- Lets an operator turn a valve's stem with both hands, in gloves, outdoors.
- Datum: the shoulder on the stem that the hub rests on.
- Stem above it: a square 16.9 mm across flats, its corners rounded to 20 mm, 25 mm long; then an M12 end reaching 49 mm. A 37 mm washer, a spring washer and a nut go on top, 16.3 mm in all.
- Yoke boss: 68 mm across, its top 16 mm below the datum with the valve shut.
- Torque: 98 N m to shut with fresh grease, 116 N m with worn grease; design for 125 N m.
- Wanted: 360 N a hand at most.
- Room: 350 mm across.
- Quantity: 1,500 a year.

Hand force sets the diameter. A 308 mm wheel with a 27 mm rim has a centre circle of 281 mm, so 98 N m takes 349 N a hand. Worn grease takes 413 N, which misses the limit by 53 N a hand, and greasing alone won't mend that, as 360 N is reached at 101 N m. So the rim is 345 mm across, which is 347 mm over the ribs, and 20 mm wide; at 27 mm wide it would still take 365 N. Its centre circle is 325 mm, so 98 N m takes 302 N a hand and 116 N m takes 357 N. A sand casting may come out 2 mm larger or smaller across; it then still fits the room and takes 359 N at most. That leaves almost nothing to spare, so the thread still needs grease.

It is sand cast in ductile iron, which takes knocks better than grey iron. The rim is an oval of 20 x 22 mm with 20 low ribs for gloved hands. Five oval spokes, 32 x 17 mm at the root, rise to the rim. If one spoke took the whole 125 N m, it would see about 73 MPa.

The hub is 72 mm across and 26 mm high, 1 mm more than the stem's square, so the washer clamps the hub and not the stem. The 17 mm square is broached after the hub is faced, and the wheel is painted.

The part in CadQuery (millimetres):

```python
"""Handwheel."""

import cadquery as cq

EDGE = 1
SQUARE_AF = 17
WHEEL_D = 345
RIM_W = 20
RIM_H = 22
RIM_Z = 27
HUB_D, HUB_H, HUB_ROUND = 72, 26, 2
SPOKES, SPOKE_R, SPOKE_Z, RIM_BLEND, HUB_BLEND = 5, 28, 11, 10, 3
SPOKE_ROOT, SPOKE_END = (32, 17), (27, 17)  # width and height
GRIPS, GRIP_W, GRIP_H = 20, 5, 1
RIM_R = (WHEEL_D - RIM_W) / 2


def between(a, b):
    """A filter for the edges along which a and b meet."""

    def on(part, edge):
        point = cq.Vertex.makeVertex(*edge.positionAt(0.37).toTuple())
        return any(skin.distance(point) < 1e-3 for skin in part.shells().vals())

    return lambda edge: on(a, edge) and on(b, edge)


def polar(part, count):
    """Copies of part, evenly spaced about the wheel's axis."""
    copies = cq.Workplane()
    for i in range(count):
        copies.add(part.rotate((0, 0, 0), (0, 0, 1), i * 360 / count))
    return copies


rim = (
    cq.Workplane("XZ")
    .moveTo(RIM_R, RIM_Z)
    .ellipse(RIM_W / 2, RIM_H / 2)
    .revolve(360, (0, 0, 0), (0, 1, 0))
)

hub = (
    cq.Workplane("XZ")
    .moveTo(HUB_D / 2 - EDGE, 0)
    .threePointArc((HUB_D / 2, HUB_H / 2), (HUB_D / 2 - EDGE, HUB_H))
    .lineTo(0, HUB_H)
    .lineTo(0, 0)
    .close()
    .revolve(360, (0, 0, 0), (0, 1, 0))
    .edges(">Z")
    .fillet(HUB_ROUND)
)

spoke = (
    cq.Workplane(cq.Plane(origin=(0, SPOKE_R, SPOKE_Z), xDir=(1, 0, 0), normal=(0, 1, 0)))
    .ellipse(SPOKE_ROOT[0] / 2, SPOKE_ROOT[1] / 2)
    .workplane(offset=RIM_R - SPOKE_R)
    .center(0, SPOKE_Z - RIM_Z)  # local y points down
    .ellipse(SPOKE_END[0] / 2, SPOKE_END[1] / 2)
    .loft()
)
spokes = polar(spoke, SPOKES)

wheel = rim.union(spokes)
wheel = wheel.edges().filter(between(rim, spokes)).fillet(RIM_BLEND)
wheel = wheel.union(hub)
wheel = wheel.edges().filter(between(hub, spokes)).fillet(HUB_BLEND)

# grip ribs
grip = (
    cq.Workplane("XZ", origin=(0, GRIP_W / 2, 0))
    .moveTo(RIM_R + GRIP_H, RIM_Z)
    .ellipse(RIM_W / 2, RIM_H / 2 - 2 * GRIP_H)
    .extrude(GRIP_W)
)
wheel = wheel.union(polar(grip, GRIPS))

square = (
    cq.Workplane("XY")
    .rect(SQUARE_AF, SQUARE_AF)
    .extrude(HUB_H)
    .edges("|Z")
    .fillet(EDGE / 2)
)

result = wheel.cut(square)
```
